- Ends the downward travel of a sprung drive unit quietly when its vehicle is lifted off the floor.
- It lies on a flat metal foot, 32 mm wide, round a 12 mm upright rod.
- Above it, on the same rod, slides the drive unit's plastic bush. The bush's 20 mm flange is 11 mm above the foot at mid travel and must be able to drop 9 mm.
- Load when the vehicle hangs: about 81 N on each stop.
- It should stay down on the foot when the unit rises, with nothing else to hold it.
- Some oil and floor dirt may reach it. The yearly need is 160.

The flange sits 11 mm up and must fall 9 mm, so the stop is 2 mm thick. NBR sheet of that thickness stands up to oil and takes the click out of plastic landing on metal. A laser cuts the rings from sheet, so no mould is needed.

The bore is 11.6 mm on a 12 mm rod. That 0.4 mm of stretch grips the rod and keeps the washer on the foot when the bush lifts away. The outside is 26 mm: 3 mm beyond the flange all round, and still 3 mm inside each edge of the foot.

Pressure is low. The flange bears on about 200 mm², so 81 N gives 0.4 MPa and the thin ring squashes little, which keeps the end of travel near its 9 mm.

The model, in OpenSCAD:

```openscad
// Stop washer.

$fn = 96;

clearance = 25;
floor_t = 5;
floor_z = clearance + floor_t;
wheel_d = 150;
axle_z = wheel_d / 2;
travel = 9;  // the wheels keep the floor where its grade changes by 6%; the casters take steps of 3 mm
carrier_below = 25;
rod_d = 12;
bush_flange_t = 1;
foot_t = 8;
stop_d = 26;
stop_grip = 0.4;
stop_t = axle_z - carrier_below - bush_flange_t - travel - floor_z - foot_t;
outside = stop_d;
bore = rod_d - stop_grip;
height = stop_t;

linear_extrude(height = height)
    difference() {
        circle(d = outside);
        circle(d = bore);
    }
```
